Each underwater lamp stands on an arm, and one design must serve all three places. Datum is the M3 screw that holds the arm's foot. The lamp's axis is 35 mm from it. The lamp has an M4 threaded hole, 8 deep, whose mouth is 13.85 from the lamp's axis; the arm first passes a 4.2 mm hole in the lamp's shell.

At two places the foot is pinched on a flat seat under 8 mm disc springs with about 220 N, and the user swings the lamp by hand about the screw. At the third it must not swing: there the foot lies in a slot 8 wide and 1.5 deep, straight for 5.5 mm behind the screw and open at its other end, 6 mm ahead of the screw, under a washer that has to grip it. Allow for 10 N of hand force at the lamp, in any direction. Sea water, 120 a year.

A 4 mm rod of 316 fits the lamp's thread and shell as it is, so only the foot needs forming. It is hammered flat, which costs less than machining and joins nothing.

Flattened to 1.6 mm, the rod spreads to 7.84 mm, keeping its area of about 12.5 mm². That width fits the 8 mm slot and stops the lamp turning; the thickness stands 0.1 mm proud, so the washer grips. The flat runs from 5 mm behind the screw to 6 ahead, then blends into the rod over 4.8 mm. A 3.2 mm hole takes the screw.

The far end reaches 28.15 mm and puts 7 mm of thread in the lamp. With 10 N at the lamp, the flat is weakest at the screw's hole, where 4.64 mm of width remains: at most 10 × 35 ÷ (4.64 × 1.6² ÷ 6) = 177 MPa, which 316 bears.

The model, in CadQuery:

```python
"""Lamp stalk. Rod along x, hammered flat round its screw hole at the origin and threaded M4 at the far end."""

import cadquery as cq

LAMP_STEP_D = 27.7
STALK_D = 4
STALK_REACH = 35
STALK_TIP = 5
STALK_FLAT_L = 11
STALK_HOLE = 3.2
STALK_FLAT_T, STALK_FLAT_W, STALK_TAPER = 0.4 * STALK_D, 1.96 * STALK_D, 1.2 * STALK_D
STALK_ENGAGED = 7
STALK_END = STALK_REACH - LAMP_STEP_D / 2 + STALK_ENGAGED

flat_end = STALK_FLAT_L - STALK_TIP
flat = (
    cq.Workplane("YZ")
    .workplane(offset=-STALK_TIP)
    .rect(STALK_FLAT_W, STALK_FLAT_T)
    .extrude(STALK_FLAT_L)
)
taper = (
    cq.Workplane("YZ")
    .workplane(offset=flat_end)
    .rect(STALK_FLAT_W, STALK_FLAT_T)
    .workplane(offset=STALK_TAPER)
    .circle(STALK_D / 2)
    .loft()
)
shank = (
    cq.Workplane("YZ")
    .workplane(offset=flat_end + STALK_TAPER)
    .circle(STALK_D / 2)
    .extrude(STALK_END - flat_end - STALK_TAPER)
)
screw_hole = cq.Workplane("XY").circle(STALK_HOLE / 2).extrude(STALK_D, both=True)

result = flat.union(taper).union(shank).cut(screw_hole)
```
